Floor of a small robot's sealed hull; 40 a year. Datum: middle of its flat underside, x across, y to the tail, z up.

- Side plates stand 180 mm apart, end plates at y −333 and 298. The side plates' lower edges are level to y ±243, then rise to z 31 in front and 19 behind.
- Screws come from outside. Sides, z 12: M4 at y ±226, M5 at y 0, ±70. Nose, z 43: M4 at x ±54, ±76. Tail, z 31: M4 at x ±54, M6 eye at x 0.
- A 3.2 kg battery on a plate, 136 wide, y −105 to 102, slides back 10 and drops out. Plate screws: M4 at x ±78, y 0, ±90. Its hanging studs: M4 at (±62, −121), (0, 141).
- Inside: M3 at x ±54, y ±178, ±222; M4 posts at (±54, ±160); 16 mm sockets at (±34, ±150).
- Bumps of 3 g.

Forty a year won't pay for a press tool, so this is one blank of 2 mm 5052, laser-cut and bent with a 2 mm inside radius. Side flanges 20 mm high meet the side plates. The floor bends up 19° at both ends, to follow their edges, and ends in upright flanges for nose and tail. The ramps are widened to 0.3 mm from each side plate, which leaves a seam that sealant can close. At the ramps' corners the bend reliefs stay open, 4 mm wide and 5 to 8 mm long, and must be filled with sealant too.

Screws come from outside, and 2 mm of sheet holds fewer than three turns of M4. Where a screw needs a thread, the hole is therefore sized for a clinch nut: 4.2 mm for M3, 5.4 for M4 and 6.4 for M5.

The battery opening is 140 × 222 mm. It clears the pack by 2 mm a side and runs to y 116, so that 4 mm is left after the 10 mm slide. At 3 g the pack pulls 3.2 × 9.81 × 3 = 94 N, or 16 N on each of six screws.

CAD program (FreeCAD, mm):

```python
"""Belly pan. Its flat underside lies at z = 166 here, not at 0 as in the brief; x and y are the same."""

import math
import FreeCAD as App
import Part
from FreeCAD import Vector

THIN, THICK = 2, 3  # sheet
FLANK = 92  # outside of the side plates
NOSE, TAIL = -336, 300  # outside of the end plates
BELLY = 166
RAMP_START, RAMP_SLOPE = 243, 19  # the belly rises to both ends
LIP = 22
SILL_SCREWS_X, SILL_RISE = (-76, -54, 54, 76), 12  # end plates to the belly
BELLY_SCREWS_Y, BELLY_SCREW_Z = (-226, 226), 178
KEEL_SCREWS = [(y, BELLY_SCREW_Z) for y in (-70, 70, 0)]
HATCH_OPENING = ((-70, 70), (-106, 116))
HATCH_SCREWS = (78, 90)
HATCH_STUDS = [(-62, -121), (62, -121), (0, 141)]
DRIVE_SOCKETS = (34, 150)
DRIVER_Y = 200
DRIVER_SCREWS = (108, 44)  # pitch of the screws across and along
TRAY_POSTS = (54, 160)
CLEAR = {1.6: 1.8, 3: 3.4, 4: 4.5, 5: 5.5, 6: 6.6, 8: 9}  # ISO 273 medium
CLINCH_HOLE = {3: 4.2, 4: 5.4, 5: 6.4}
X, Y, Z = Vector(1, 0, 0), Vector(0, 1, 0), Vector(0, 0, 1)
BOTH = (-1, 1)


def cos(angle):
    return math.cos(math.radians(angle))


def tan(angle):
    return math.tan(math.radians(angle))


def outline(points):
    """A flat polygon; a fourth number rounds that corner."""
    corners = [Vector(*p[:3]) for p in points]
    bends = []  # start, middle and end of each corner
    for i, p in enumerate(points):
        corner = corners[i]
        if len(p) > 3:
            r = p[3]
            before = (corners[i - 1] - corner).normalize()
            after = (corners[(i + 1) % len(corners)] - corner).normalize()
            angle = before.getAngle(after) / 2
            reach = r / math.tan(angle)
            middle = corner + (before + after).normalize() * (r / math.sin(angle) - r)
            bends.append((corner + before * reach, middle, corner + after * reach))
        else:
            bends.append((corner, None, corner))
    edges = []
    for (start, middle, end), following in zip(bends, bends[1:] + bends[:1]):
        if middle is not None:
            edges.append(Part.Arc(start, middle, end).toShape())
        edges.append(Part.LineSegment(end, following[0]).toShape())
    return Part.Face(Part.Wire(edges))


def rectangle(x, y, z, r):
    return outline([(x[0], y[0], z, r), (x[1], y[0], z, r), (x[1], y[1], z, r), (x[0], y[1], z, r)])


def drill(places, d, inward):
    """Holes through the sheet, from places on its outer face."""
    return [Part.makeCylinder(d / 2, 3 * THIN, Vector(*p) - inward * THIN, inward) for p in places]


ENDS = {-1: NOSE + THICK, 1: TAIL - THIN}  # inner faces
SILL = {s: BELLY + (abs(y) - RAMP_START) * tan(RAMP_SLOPE) for s, y in ENDS.items()}
FLOOR = BELLY + THIN

nose_sill_screws = [(x, ENDS[-1], SILL[-1] + SILL_RISE) for x in SILL_SCREWS_X]
tail_sill_screws = [(x, ENDS[1], SILL[1] + SILL_RISE) for x in SILL_SCREWS_X[1:3]]
hatch_screws = [(i * HATCH_SCREWS[0], j * HATCH_SCREWS[1], BELLY) for i in BOTH for j in (-1, 0, 1)]
hatch_studs = [(x, y, BELLY) for x, y in HATCH_STUDS]
driver_screws = [
    (i * DRIVER_SCREWS[0] / 2, s * DRIVER_Y + j * DRIVER_SCREWS[1] / 2, BELLY) for s in BOTH for i in BOTH for j in BOTH
]
tray_posts = [(i * TRAY_POSTS[0], j * TRAY_POSTS[1], BELLY) for i in BOTH for j in BOTH]
drive_sockets = [(i * DRIVE_SOCKETS[0], j * DRIVE_SOCKETS[1], BELLY) for j in BOTH for i in BOTH]
tow_eye = (0, ENDS[1], SILL[1] + SILL_RISE)

inner = FLANK - THIN
half = inner - 2 * THIN


def end_section(s):
    """Half of the lengthwise section: ramp and end flange, out along the underside and back along the top."""
    top = SILL[s] + LIP - 2
    return [
        (-half, s * RAMP_START, BELLY, 2 * THIN),
        (-half, ENDS[s], SILL[s], 2 * THIN),
        (-half, ENDS[s], top),
        (-half, ENDS[s] - s * THIN, top),
        (-half, ENDS[s] - s * THIN, SILL[s] + THIN * tan((90 - RAMP_SLOPE) / 2), THIN),
        (-half, s * (RAMP_START - THIN * tan(RAMP_SLOPE / 2)), FLOOR, THIN),
    ]


def side_section(s):
    """Half of the cross section, with its side flange."""
    y, top = 5 - RAMP_START, BELLY + LIP - 2
    return [
        (s * inner, y, BELLY, 2 * THIN),
        (s * inner, y, top),
        (s * (inner - THIN), y, top),
        (s * (inner - THIN), y, FLOOR, THIN),
    ]


pan = outline(end_section(1) + end_section(-1)[::-1]).extrude(X * (2 * half))
parts = [outline(side_section(1) + side_section(-1)[::-1]).extrude(Y * (2 * (RAMP_START - 5)))]
for s in BOTH:
    length = (abs(ENDS[s]) - RAMP_START) / cos(RAMP_SLOPE)
    ramp = rectangle((-half - 3.7, half + 3.7), (s * 3, s * (length - 5)), 0, 1).extrude(Z * THIN)
    ramp.Placement = App.Placement(Vector(0, s * RAMP_START, BELLY), App.Rotation(X, s * RAMP_SLOPE))
    parts.append(ramp)
pan = pan.fuse(parts).removeSplitter()

holes = []
for s in BOTH:
    holes += drill([(s * inner, y, BELLY_SCREW_Z) for y in BELLY_SCREWS_Y], CLINCH_HOLE[4], X * -s)
    holes += drill([(s * inner, y, z) for y, z in KEEL_SCREWS], CLINCH_HOLE[5], X * -s)
holes += drill(nose_sill_screws, CLINCH_HOLE[4], Y)
holes += drill(tail_sill_screws, CLINCH_HOLE[4], Y * -1)
holes += drill(hatch_screws + hatch_studs, CLINCH_HOLE[4], Z)
holes += drill([tow_eye], CLEAR[6], Y * -1)
holes += drill(driver_screws, CLINCH_HOLE[3], Z)
holes += drill(tray_posts, CLEAR[4], Z)
holes += drill(drive_sockets, 16.2, Z)
holes.append(rectangle(*HATCH_OPENING, BELLY - THIN, 6).extrude(Z * (3 * THIN)))

result = pan.cut(holes).removeSplitter()
Part.show(result)
```
